A removable lid closes a chamber full of peroxide fog, and the joint must hold a few hundred pascals without dripping. Lid and rim are flat PP, 226 by 150 mm with 28 mm corners; the chamber's opening is 188 by 112 mm with 14 mm corners, on the same centre. Eight M4 screws at (±75, ±68), (0, ±68) and (±106, 0) mm pass through hard spacers, 7 mm across, that hold the faces 2 mm apart. Technicians open the lid for cleaning and close it again by hand. Supply 150 a year.

Welded PP faces are never quite flat, so the seal must be soft and take up their waves at low force. Closed-cell silicone sponge does this and stands the fog. A sheet 3 mm thick in a 2 mm gap is squeezed by a third, and the spacers prevent anyone from crushing it further.

The gasket covers the whole 19 mm land, so it locates by its outline and by its holes. These are 7.2 mm, to pass the spacers. They lie toward the outside: 8.4 mm of unbroken sponge remains between each hole and the fog, and 3.4 mm outside it. The screws are about 75 mm apart all round, which keeps the squeeze even.

It is laser-cut in one piece, so there is no joint to leak and no cutting die to pay for.

The model, in CadQuery:

```python
"""Lid gasket."""

import cadquery as cq

LID_GASKET_T = 3
CHAMBER = (200, 124)
CHAMBER_R = 20
CHAMBER_T = 6
RIM = (226, 150)
LID_SPACER_D = 7
LID_SCREWS = [(x, s * 68) for x in (-75, 0, 75) for s in (-1, 1)] + [(-106, 0), (106, 0)]


def chamber_opening(t):
    return (
        cq.Workplane("XY")
        .rect(CHAMBER[0] - 2 * CHAMBER_T, CHAMBER[1] - 2 * CHAMBER_T)
        .extrude(t)
        .edges("|Z")
        .fillet(CHAMBER_R - CHAMBER_T)
    )


t = LID_GASKET_T
screw_d = LID_SPACER_D + 0.2

result = (
    cq.Workplane("XY")
    .rect(*RIM)
    .extrude(t)
    .edges("|Z")
    .fillet(CHAMBER_R + 8)
    .cut(chamber_opening(t))
    .faces(">Z")
    .workplane(origin=(0, 0, 0))
    .pushPoints(LID_SCREWS)
    .hole(screw_d)
)
```
